- A bright silver accent on the elbow of a white reception robot. It is the arm's outermost point, so it takes knocks.
- It lies on the forearm's outer half shell, centred 184 mm below the shoulder axis.
- The shell there is a rounded hump over its parting line, a superellipse of power 2.3. At 150, 195 and 240 mm below the axis it is 90, 84 and 88 mm wide, and 38, 42 and 41 mm high.
- The shell has no holes in this area, and none are wanted.
- No load but knocks and wiping.
- 800 a year. The shop has no paint line for plastics; plating can be bought in.

The cap has to look like part of the shell, so it is a thin skin that follows the hump, 1.5 mm thick. Its inside stands 0.1 mm off the shell, which is the glue line; without holes, glue is the fixing.

I mould it in ABS and have it chrome plated: ABS plates well, and that gives a bright silver look without paint. Chrome plating builds up on a sharp edge and chips there when it is knocked, so the outer edge has a 0.5 mm radius all round.

The outline is an oval, 60 mm wide and 70 mm high. On an 84 mm wide hump the surface has fallen about 10 mm at the oval's sides and leans by about 40 degrees. It still leaves a straight-pull tool there. The edge is cut straight along the pull, so at the oval's front side it shows from the front, about 2 mm high. A much wider cap would run into the steep flanks, where that edge grows higher.

With the glue line it stands 1.6 mm proud, which adds little to the robot's width over the elbows.

The part in build123d (millimetres):

```python
"""Elbow cap."""

import functools
import math
from bisect import bisect
from itertools import accumulate
from build123d import *

GLUE = 0.1
UPPER_ARM = ((-66, 66, 178, 234, (2.3, 4), 188), (12, 65, 178, 238, (2.3, 4), 190), (50, 58, 178, 245, (2.3, 3.2), 202), (100, 47, 184, 251, (2.3, 2.4), 222),
             (135, 42, 190, 252, (2.3, 2.3), 222), (170, 39, 195, 252, (2.3, 2.3), 222), (212, 36, 198, 250, (2.3, 2.3), 222))
FOREARM = ((118, 48, 183, 255, (2.3, 2.3), 222), (150, 45, 188, 260, (2.3, 2.3), 222), (195, 42, 193.5, 264, (2.3, 2.3), 222), (240, 44, 189, 263, (2.3, 2.3), 222),
           (295, 46, 184, 258, (2.3, 2.3), 222), (340, 44, 181, 252, (2.3, 2.3), 217), (368, 40, 180, 248, (2.3, 2.3), 214), (383, 33, 183, 243, (2.3, 2.3), 213))
ELBOW_DROP, ELBOW_CAP, ELBOW_ROUND = 184, (60, 70), 0.5  # plating would build up on a sharp outer edge, and chip there


def blend(rows, x):
    """The values between rows at x, on curves that pass through the rows and never overshoot them."""
    k = min(max(bisect([r[0] for r in rows], x) - 1, 0), len(rows) - 2)
    step = rows[k + 1][0] - rows[k][0]
    t = (x - rows[k][0]) / step

    def slope(i, j):
        p, q = ((rows[m + 1][j] - rows[m][j]) / (rows[m + 1][0] - rows[m][0]) for m in (max(i - 1, 0), min(i, len(rows) - 2)))
        return 2 * p * q / (p + q) if p * q > 0 else 0

    return [(1 + 2 * t) * (1 - t) ** 2 * rows[k][j] + t * (1 - t) ** 2 * step * slope(k, j) + t * t * (3 - 2 * t) * rows[k + 1][j] + t * t * (t - 1) * step * slope(k + 1, j) for j in range(1, len(rows[0]))]


def section(x, y0, y1, z0, z1, n, mid, slope, side):
    """The outline across X at x: y0 to y1 wide at height mid, z0 to z1 high, n its fullness above and below. Both halves lean in from mid by slope, the draft."""
    y, half, edges = (y0 + y1) / 2, (y1 - y0) / 2, []
    for high, power in zip((z1 - mid, z0 - mid), n):
        lean = min(slope * abs(high), 0.6 * half)
        turns = [k * math.pi / 200 for k in range(201)]
        rise = [abs(math.sin(t)) ** (2 / power) if 0 < k < 200 else 0 for k, t in enumerate(turns)]
        fine = [(y + (half - lean * r) * math.copysign(abs(math.cos(t)) ** (2 / power), math.cos(t)), mid + high * r) for t, r in zip(turns, rise)]
        run = [0, *accumulate(math.dist(a, b) for a, b in zip(fine, fine[1:]))]
        points = [(x, *fine[0])]
        for k in range(1, 12):
            i = bisect(run, run[-1] * k / 12) - 1
            share = (run[-1] * k / 12 - run[i]) / (run[i + 1] - run[i])
            points.append((x, *(a + (b - a) * share for a, b in zip(fine[i], fine[i + 1]))))
        ways = [Vector(0, -lean, way * high).normalized() * (run[-1] / 12) for way in (1, -1)]
        edges.append(Edge.make_spline([*points, (x, *fine[-1])], ways, parameters=list(range(13)), scale=False))
    return Wire([edges[side < 0], Edge.make_line((x, y0, mid), (x, y1, mid))] if side else edges)


def domed(row, depth, flat_below):
    """Rows that close an end over depth as a dome, which may keep its underside flat."""
    x, y0, y1, z0, z1, n, mid = row
    y = (y0 + y1) / 2
    return [(x + depth * (1 - math.sqrt(1 - f * f)), y + (y0 - y) * f, y + (y1 - y) * f, mid + (z0 - mid) * (1 - 0.8 * (1 - f) ** 3 if flat_below else f), mid + (z1 - mid) * f, n, mid)
            for f in (0.05, 0.12, 0.2, 0.3, 0.4, 0.5, 0.6, 0.7, 0.8, 0.87, 0.93, 0.97, 0.99, 1)]


def laid(rows, wall=0.0, start=None, end=None):
    """Rows at even steps. With wall: those of the room inside, or with a negative wall those of a larger body outside; either runs 1 past an open end. start, end: (depth, flat below) of a dome."""
    if wall:
        near = [(rows[max(k - 1, 0)], rows[min(k + 1, len(rows) - 1)]) for k in range(len(rows))]
        rows = [(r[0], *(r[i] + wall * math.hypot(1, (b[i] - a[i]) / (b[0] - a[0])) * (1 if i % 2 else -1) for i in range(1, 5)), *r[5:]) for r, (a, b) in zip(rows, near)]
    for way, dome in ((1, start), (-1, end)):
        first, *rest = rows[::way]
        first = (first[0] + way * (wall if dome else -bool(wall)), *first[1:])
        rows = ((domed(first, way * (dome[0] - wall), dome[1]) if dome else [first]) + rest)[::way]
    run = [0, *accumulate(math.hypot(b[0] - a[0], max(abs(v - u) for u, v in zip(a[1:5], b[1:5]))) for a, b in zip(rows, rows[1:]))]
    table = [(s, *r[:5], *r[5], r[6]) for s, r in zip(run, rows)]
    count = min(max(round(run[-1] / 14), 18), 36)
    return [(*r[:5], (r[5], r[6]), r[7]) for r in (blend(table, run[-1] * i / count) for i in range(count + 1))]


def lofted(rows, at, wall=0.0, side=0, start=None, end=None, draft=1.2):
    """A smooth solid along the X of at. side 1 or -1 gives the half above or below the widest line; a room reaches 1 past that line."""
    rows = [(*r[:6], r[6] - side * (wall > 0)) for r in laid(rows, wall, start, end)]
    near = [(rows[max(k - 1, 0)], rows[min(k + 1, len(rows) - 1)]) for k in range(len(rows))]
    steep = [min(math.hypot(1, max(abs(b[1] - a[1]), abs(b[2] - a[2])) / (b[0] - a[0])), 4) for a, b in near]
    return Solid.make_loft([at * section(*r, math.tan(math.radians(draft)) * s, side) for r, s in zip(rows, steep)])


def overlay(outline, outer, inner, openings=()):
    """A thin moulding: the layer between two bodies, inside an outline."""
    with BuildPart() as part:
        add(outer & outline)
        for cut in (inner, *openings):
            add(cut, mode=Mode.SUBTRACT)
    return part.part


HANGING = Plane(origin=(0, 0, 0), x_dir=(0, 0, -1), z_dir=(1, 0, 0))
UPPER_ROWS, FORE_ROWS = ([(drop, -half, half, inner, outer, n, mid) for drop, half, inner, outer, n, mid in rows] for rows in (UPPER_ARM, FOREARM))


@functools.cache
def forearm(side, wall=0.0):
    return lofted(FORE_ROWS, HANGING, wall, side)


def elbow_bodies():
    with BuildPart() as outline:
        with BuildSketch(Plane.YZ.offset(235)):
            with Locations((0, -ELBOW_DROP)):
                Ellipse(ELBOW_CAP[0] / 2, ELBOW_CAP[1] / 2)
        extrude(amount=80)
    return outline.part, forearm(1, -1.6), forearm(1, -GLUE)


with BuildPart() as cap:
    add(overlay(*elbow_bodies()))
    fillet(cap.faces().sort_by(Axis.X)[-1].edges(), ELBOW_ROUND)
result = cap.part
```
